This piece joins a multicopter's pylon to the detachable boom that serves as landing gear. The datum is the centre of the rim of the boom's saddle, an open box 66 × 110 mm outside with 2 mm walls, 7 mm inside corners and 37 mm of depth. Two M5 hand screws enter through the saddle's short ends, 7 mm below the rim. Above, the pylon's flat underside lies 34.1 mm over the datum and falls outboard at 16 degrees. Four M4 screws come through it square to its face, 48 mm to each side, at x = -23 and +25 (x outboard), and reach 10 mm beyond it. Two cable plug pairs hang through the middle, 28 mm to each side. A 3 g landing pushes up with 615 N; in flight the boom hangs from the hand screws. It works in salt spray, and 100 are made a year.

At 615 N the stress is low, so the aim is a light, hollow block with metal only where screws need it. I mill it from 6061 plate and anodise it against salt.

The body follows the saddle's outline and stands on its rim, so landing loads pass straight down the walls. Its top is cut at 16 degrees to meet the pylon. Below the rim a spigot of 61.5 × 105.5 mm reaches 16 mm into the saddle with 0.25 mm a side, so that it goes in by hand.

An opening of 57.5 × 84 mm runs right through for the plugs. Above the rim, two crossed pockets thin the walls to 2 mm and leave four corner columns for the M4 threads, 11.5 mm deep. In the spigot's ends, relief pockets leave a boss 12 mm wide at each hand screw, which gives its thread 10.75 mm of metal.

The part in CadQuery (millimetres):

```python
"""Pylon foot. Screwed under the tip of the pylon's wing; its spigot plugs into the saddle. z = 0 is the saddle's rim."""

import math

import cadquery as cq

PITCH = {2.5: 0.45, 3: 0.5, 4: 0.7, 5: 0.8, 8: 1.25}  # ISO coarse threads
LEAD_IN = 0.5
SEAL_T = 2
BELLY_Z = 521
DECK_T = 1.9
DECK_TOP = BELLY_Z - SEAL_T
DECK_Z = DECK_TOP - DECK_T
BULKHEAD_FOOT = 166
WING_DROOP = 16
WING_T = 26
FOOT_SCREWS = [(x, y) for x in (201, 251) for y in (-48, 48)]
FOOT_SPIGOT, FOOT_ROOM, FOOT_POCKETS, FOOT_R, FOOT_THREAD = 16, (57.5, 84), [(62, 84), (30, 106)], 8.5, 11.5
FOOT_BOSS, FOOT_RELIEF_DEPTH = 12, 25  # the spigot is hollow on both sides of its lock screws' bosses
BOOM_X = 375
BOOM_Z = 335
CLAMP_BASE = 21
SADDLE = (66, 110, 40)
SADDLE_WALL = 2
SADDLE_FLOOR = 3
SADDLE_R = 9
SADDLE_Z = BOOM_Z + CLAMP_BASE
LOCK_Z = 33


def rounded_block(size, r, z, height, points=((0, 0),)):
    """Blocks with rounded upright edges, standing on level z at the given points."""
    return (
        cq.Workplane("XY", origin=(0, 0, z))
        .pushPoints(points)
        .rect(*size)
        .extrude(height)
        .edges("|Z")
        .fillet(r)
    )


def bore(plane, points, d, depth):
    """The tool for flat-bottomed holes under the given points of a plane."""
    return cq.Workplane(plane).pushPoints(points).circle(d / 2).extrude(-depth)


SPIGOT_PLAY = 0.25
droop = math.radians(WING_DROOP)
WING_UNDERSIDE = cq.Plane(
    origin=(
        BULKHEAD_FOOT - BOOM_X - WING_T * math.sin(droop),
        0,
        DECK_Z - SADDLE_Z - SADDLE[2] - WING_T * math.cos(droop),
    ),
    xDir=(math.cos(droop), 0, -math.sin(droop)),
    normal=(math.sin(droop), 0, math.cos(droop)),
)
FOOT_LOCKS = [
    cq.Plane(
        origin=(0, s * (SADDLE[1] / 2 - SADDLE_WALL - SPIGOT_PLAY), LOCK_Z - SADDLE[2]),
        xDir=(1, 0, 0),
        normal=(0, s, 0),
    )
    for s in (-1, 1)
]
FOOT_RELIEF = ((FOOT_ROOM[0] - FOOT_BOSS) / 2, SADDLE[1] - (SADDLE[0] - FOOT_ROOM[0]))
FOOT_RELIEFS = [(s * (FOOT_ROOM[0] + FOOT_BOSS) / 4, 0) for s in (-1, 1)]

# the body, cut off along the wing's underside
foot = rounded_block(SADDLE[:2], SADDLE_R, 0, 60)
foot = foot.cut(cq.Workplane(WING_UNDERSIDE).rect(600, 300).extrude(100))

spigot_size = [size - 2 * (SADDLE_WALL + SPIGOT_PLAY) for size in SADDLE[:2]]
spigot = (
    rounded_block(spigot_size, SADDLE_R - SADDLE_WALL, -FOOT_SPIGOT, FOOT_SPIGOT)
    .faces("<Z")
    .edges()
    .chamfer(LEAD_IN)
)
foot = foot.union(spigot)

for z, size in ((-FOOT_SPIGOT, FOOT_ROOM), *((SADDLE_FLOOR, pocket) for pocket in FOOT_POCKETS)):
    foot = foot.cut(rounded_block(size, FOOT_R, z, 80))
foot = foot.cut(rounded_block(FOOT_RELIEF, FOOT_R, -FOOT_SPIGOT, FOOT_RELIEF_DEPTH, FOOT_RELIEFS))

# blind M4 threads, drilled three pitches deeper
foot = foot.cut(bore(WING_UNDERSIDE, FOOT_SCREWS, 4, FOOT_THREAD))
foot = foot.cut(bore(WING_UNDERSIDE, FOOT_SCREWS, 4 - PITCH[4], FOOT_THREAD + 3 * PITCH[4]))

for lock in FOOT_LOCKS:
    foot = foot.cut(bore(lock, [(0, 0)], 5, 13))

result = foot
```
